This bracket links a swinging pivot hub to a forearm tray and a hand grip on the left of an arm trainer. The datum is the pivot's axis at the hub's flange face; distances run outward, along the forearm and down. The hub has a 34 mm spigot, 5 long, a 56 mm flange and four M4 threads on a 23.5 mm radius.

The tray's underside lies 41 below and its middle 55 outward. It takes two M4 screws 30 and 86 toward the elbow, and one 4 mm rivet through its outer wall, which stands 102.5 outward, leans out 3 degrees and is pierced 15 below the axis. The grip, 22 across at its foot with an M8 thread, stands on the tray's middle line 110 toward the hand. A patient pulls it with 300 N along the forearm, 41 above its foot. Skin and disinfectant touch everything. We need 150 a year.

The hub's flange, the tray's floor and its outer wall lie in three planes, and one bent sheet can reach them all without welds. I laser-cut it from 6 mm 304 stainless, which needs no coating under skin and disinfectant, and bend up two cheeks at 10 mm inside radius.

The inner cheek is rounded to 28 mm, like the hub's flange. Its 34.2 mm hole sits on the spigot, so the spigot takes the shear, and four countersunk screws leave its face flush. The outer cheek leans 3 degrees to lie flat on the tray's wall.

Between them a tongue 30 mm wide runs under the tray and forward to the grip. The pull acts 44 mm above the tongue's middle and makes 13 Nm. Across the 9 mm grip hole that is about 105 MPa, half of what 304 yields at. The tray's screws are threaded into the tongue, since 6 mm is enough for M4 and nuts would stick out below.

The part in FreeCAD (millimetres):

```python
"""Left trough bracket."""

import math

import FreeCAD as App
import Part
from FreeCAD import Vector

CLEAR = {4: 4.5, 8: 9}  # ISO 273 clearance holes
RIVET_HOLE = 4.1
TROUGH_HUB = dict(spigot=34, screws=23.5)
HUB_SINK = 9.2
BRACKET_T = 6
BRACKET_R = 10
TROUGH_W = 95
TROUGH_H = 41
TROUGH_Y = 55
TROUGH_DRAFT = 3
TONGUE_W, TONGUE_TO, CHEEK_R, CHEEK_SCREW_Z = 30, 135, 28, -15
OUTER_CHEEK = [(-16, -60), (30, -60), (30, -9, 3), (2, -3, 5), (-16, -18, 3)]
GRIP_X = -110
ARM_STRAP_X = (30, 86)

X, Y, Z = Vector(1, 0, 0), Vector(0, 1, 0), Vector(0, 0, 1)


def ring_of(count, r, start=0):
    angles = [math.radians(start + k * 360 / count) for k in range(count)]
    return [(r * math.cos(a), r * math.sin(a)) for a in angles]


def outline(corners):
    """A face from corners (point, radius); radius 0 leaves a corner sharp."""
    turns, edges = [], []
    for k, (p, r) in enumerate(corners):
        if r:
            back = (corners[k - 1][0] - p).normalize()
            on = (corners[(k + 1) % len(corners)][0] - p).normalize()
            half = back.getAngle(on) / 2
            reach = r / math.tan(half)
            middle = (back + on).normalize() * (r / math.sin(half) - r)
            turns.append((p + back * reach, p + middle, p + on * reach))
        else:
            turns.append((p,))
    for turn, following in zip(turns, turns[1:] + turns[:1]):
        if len(turn) == 3:
            edges.append(Part.Arc(*turn).toShape())
        if (following[0] - turn[-1]).Length > 1e-6:
            edges.append(Part.LineSegment(turn[-1], following[0]).toShape())
    return Part.Face(Part.Wire(edges))


def strip(start, bend, end, radius, thickness):
    """The section of sheet bent to the left in the YZ plane, along its middle line; radius is the bend's inside radius."""
    before, after = (bend - start).normalize(), (end - bend).normalize()
    left_before, left_after = X.cross(before), X.cross(after)
    half = thickness / 2
    mitre = (left_before + left_after) * (half / (1 + before.dot(after)))
    return outline([
        (start + left_before * half, 0),
        (bend + mitre, radius),
        (end + left_after * half, 0),
        (end - left_after * half, 0),
        (bend - mitre, radius + thickness),
        (start - left_before * half, 0),
    ])


def cheek(corners):
    """A block across the bracket from corners (x, z) or (x, z, radius)."""
    face = outline([(Vector(c[0], -100, c[1]), c[2] if c[2:] else 0) for c in corners])
    return face.extrude(Y * 200)


CHEEK_PLACE = App.Placement(Vector(0, TROUGH_Y + TROUGH_W / 2, 0), App.Rotation(X, -TROUGH_DRAFT))


def make_right_trough_bracket():
    z = -TROUGH_H - BRACKET_T / 2
    corner = CHEEK_PLACE.multVec(Vector(0, BRACKET_T / 2, z))
    tip = CHEEK_PLACE.multVec(Vector(0, BRACKET_T / 2, 0))

    inner = strip(Vector(0, BRACKET_T / 2, 50), Vector(0, BRACKET_T / 2, z), Vector(0, TROUGH_Y, z), BRACKET_R, BRACKET_T)
    inner.translate(X * -CHEEK_R)
    inner = inner.extrude(X * (2 * CHEEK_R)).common(
        cheek([(-CHEEK_R, -60), (CHEEK_R, -60), (CHEEK_R, CHEEK_R, CHEEK_R - 1), (-CHEEK_R, CHEEK_R, CHEEK_R - 1)]))

    outer = strip(Vector(0, TROUGH_Y, z), Vector(0, corner.y, z), tip, BRACKET_R, BRACKET_T)
    outer.translate(X * -50)
    outer = outer.extrude(X * 100).common(cheek(OUTER_CHEEK).transformed(CHEEK_PLACE.toMatrix()))

    x0, x1 = GRIP_X - TONGUE_W / 2, TONGUE_TO
    y0, y1 = TROUGH_Y - TONGUE_W / 2, TROUGH_Y + TONGUE_W / 2
    bottom = z - BRACKET_T / 2
    tongue = outline([(Vector(x, y, bottom), 12) for x, y in ((x0, y0), (x1, y0), (x1, y1), (x0, y1))])
    tongue = tongue.extrude(Z * BRACKET_T)

    p = inner.multiFuse([outer, tongue]).removeSplitter()

    deep = 2 * BRACKET_T
    holes = [Part.makeCylinder((TROUGH_HUB["spigot"] + 0.2) / 2, 2 * deep, Vector(0, -deep, 0), Y)]
    rivet = Part.makeCylinder(RIVET_HOLE / 2, 2 * deep, Vector(0, BRACKET_T - deep, CHEEK_SCREW_Z), Y)
    holes.append(rivet.transformed(CHEEK_PLACE.toMatrix()))
    for x, d in [(x, 4) for x in ARM_STRAP_X] + [(GRIP_X, CLEAR[8])]:
        holes.append(Part.makeCylinder(d / 2, 2 * deep, Vector(x, TROUGH_Y, z - deep), Z))
    for x, screw_z in ring_of(4, TROUGH_HUB["screws"], 45):
        at = Vector(x, BRACKET_T, screw_z)
        holes.append(Part.makeCylinder(CLEAR[4] / 2, deep, at, -Y))
        holes.append(Part.makeCone(HUB_SINK / 2, 0, HUB_SINK / 2, at, -Y))
    return p.cut(holes)


part = make_right_trough_bracket()

result = part.mirror(Vector(0, 0, 0), Y)
Part.show(result)
```
